- Carries one wire feed roll and turns it by its own gear. Datum: the wire's centre plane, positive to the rear along the shaft.
- Roll: 40 mm outside, 32 mm bore, from -2.5 to 7.5 mm. It takes a 3 x 3 x 8 key and comes off forward after a flat retaining ring for a 32 mm shaft.
- Bearings: two of 10 x 22 x 6 mm, at -4 to 2 and 11 to 17 mm. A spacer with a 19 mm collar parts their inner rings.
- Gears: module 1, 20 degrees. A 46-tooth pinion, 43.1 mm away, has teeth from 10 to 19 mm. An identical carrier runs 40.4 mm away with wire in, 40.0 mm with the rolls shut.
- Room: from -8 to 17.4 mm.
- Load: 450 N on the roll and 5.9 N m at the motor's peak.
- Dusty air, little grease.
- 800 a year.

Gear and roll seat are one piece, so the roll runs true to the teeth. Case-hardening steel 16MnCr5 is turned, hobbed, hardened and ground on its seats.

The gear has 40 teeth, 8 mm wide. They are cut 0.1 module large, so they still mesh at 40.4 mm and keep slight backlash at 40.0 mm. At peak, 5.9 N m is 295 N on the teeth. Over the 7 mm that meet the pinion this bends them at about 110 MPa.

A 36 mm collar stops the roll at the back. The hub is 31.96 mm, with a 0.8 mm ring groove just in front of the roll. The key seat is 1.8 mm deep and leaves over 3 mm above the bearing.

Both bearing seats are 21.99 mm. Only the rear bearing meets a shoulder. The front seat is 0.4 mm deeper than needed, so that bearing stops on the spacer and the two cannot fight each other.

The model, in FreeCAD:

```python
"""Roll carrier. Z is 0 at the wire's centre plane and points to the front. The constants keep the brief's signs, which are reversed where they become Z."""

import FreeCAD as App
import Part
from FreeCAD import Vector
from math import acos, cos, degrees, pi, radians, sin, tan

LEAD, EDGE = 0.5, 0.3  # chamfers: lead-ins, broken edges
SLIP = 0.04
MODULE, BACKLASH, PRESSURE_ANGLE = 1, 0.08, 20
ROLL_TEETH = 40
ROLL_BORE = 32
ROLL_W = 10
ROLL_Y = ROLL_W / 4
SHIFT = 0.1  # the roll gears are cut large: they mesh across the gap, and still have backlash when it is shut
GEAR_Y, GEAR_BACK = 9, 17
CARRIER_FRONT, CARRIER_COLLAR, CARRIER_BORE, ROOT_R = -7.4, 36, 19.5, 0.5
ROLL_BEARING, FRONT_BEARING_Y = (10, 22, 6), -4  # 6900
BACK_BEARING_Y, BEARING_SEAT = GEAR_BACK - ROLL_BEARING[2], ROLL_BEARING[1] - 0.01  # M7 seat
SEAT_SPARE = 0.4
ROLL_KEY = (3, 8)
KEY_SEAT = 1.8
RING_GROOVE = (31.2, 0.8)


def section(*corners):
    """Half section about Z through corners (diameter, z); a third number chamfers that corner."""
    points = []
    for before, corner, after in zip(corners[-1:] + corners[:-1], corners, corners[1:] + corners[:1]):
        a, here, b = (Vector(c[0] / 2, 0, c[1]) for c in (before, corner, after))
        points += [here + (other - here).normalize() * corner[2] for other in (a, b)] if corner[2:] else [here]
    return Part.Face(Part.makePolygon(points + points[:1]))


def polar(radius, angle):
    return Vector(radius * cos(radians(angle)), radius * sin(radians(angle)), 0)


def mouths(part, d):
    """The circular edges of that diameter."""
    return [e for e in part.Edges if isinstance(e.Curve, Part.Circle) and abs(2 * e.Curve.Radius - d) < 0.001]


def gear(teeth, y, shift=0):
    """Involute spur gear with a tooth on +X, at depth y along a roll axis."""
    pitch_r = MODULE * teeth / 2
    base_r, thickness = pitch_r * cos(radians(PRESSURE_ANGLE)), MODULE * (pi / 2 + 2 * shift * tan(radians(PRESSURE_ANGLE))) - BACKLASH
    tip_r, form_r, root_r = (pitch_r + (shift + height) * MODULE for height in (1, -0.85, -1.25))

    def involute(r):
        return degrees(tan(acos(base_r / r)) - acos(base_r / r))

    def flank(r, tooth, way):
        half = degrees(thickness / 2 / pitch_r) + involute(pitch_r) - involute(r)
        return polar(r, 360 * tooth / teeth + way * half)

    arcs = []
    for k in range(teeth):
        arcs += [
            Part.Arc(flank(form_r, k, -1), flank(pitch_r, k, -1), flank(tip_r, k, -1)),
            Part.Arc(flank(tip_r, k, -1), polar(tip_r, 360 * k / teeth), flank(tip_r, k, 1)),
            Part.Arc(flank(tip_r, k, 1), flank(pitch_r, k, 1), flank(form_r, k, 1)),
            Part.Arc(flank(form_r, k, 1), polar(root_r, 360 * (k + 0.5) / teeth), flank(form_r, k + 1, -1)),
        ]
    outline = Part.Wire([arc.toShape() for arc in arcs])
    return Part.Face(outline).translated(Vector(0, 0, -y))


hub, face, seat, width = ROLL_BORE - SLIP, ROLL_W / 2 - ROLL_Y, BEARING_SEAT, ROLL_BEARING[2]
groove, groove_top = RING_GROOVE[0], face + RING_GROOVE[1]
origin, axis = Vector(0, 0, 0), Vector(0, 0, 1)

part = gear(ROLL_TEETH, GEAR_BACK, SHIFT).extrude(Vector(0, 0, GEAR_BACK - GEAR_Y))
body = section((0, -GEAR_Y), (CARRIER_COLLAR, -GEAR_Y), (CARRIER_COLLAR, face - ROLL_W), (hub, face - ROLL_W), (hub, face), (groove, face), (groove, groove_top),
               (hub, groove_top), (hub, -CARRIER_FRONT, EDGE), (0, -CARRIER_FRONT)).revolve(origin, axis, 360)
part = part.fuse(body).removeSplitter()
part = part.makeFillet(ROOT_R, [min(mouths(part, hub), key=lambda e: e.CenterOfMass.z)])

front_seat = -FRONT_BEARING_Y - width - SEAT_SPARE
bore = section((0, -CARRIER_FRONT), (seat + 2 * LEAD, -CARRIER_FRONT), (seat, -CARRIER_FRONT - LEAD), (seat, front_seat), (CARRIER_BORE, front_seat), (CARRIER_BORE, -BACK_BEARING_Y),
               (seat, -BACK_BEARING_Y), (seat, LEAD - GEAR_BACK), (seat + 2 * LEAD, -GEAR_BACK), (0, -GEAR_BACK)).revolve(origin, axis, 360)
part = part.cut(bore)

key_x, key_r = ROLL_BORE / 2 - KEY_SEAT, ROLL_KEY[0] / 2
low, high = -ROLL_Y - ROLL_KEY[1] / 2 + key_r, -ROLL_Y + ROLL_KEY[1] / 2 - key_r
slot = Part.Wire([
    Part.LineSegment(Vector(key_x, key_r, low), Vector(key_x, key_r, high)).toShape(),
    Part.Arc(Vector(key_x, key_r, high), Vector(key_x, 0, high + key_r), Vector(key_x, -key_r, high)).toShape(),
    Part.LineSegment(Vector(key_x, -key_r, high), Vector(key_x, -key_r, low)).toShape(),
    Part.Arc(Vector(key_x, -key_r, low), Vector(key_x, 0, low - key_r), Vector(key_x, key_r, low)).toShape(),
])
part = part.cut(Part.Face(slot).extrude(Vector(KEY_SEAT, 0, 0)))

result = part
Part.show(result)
```
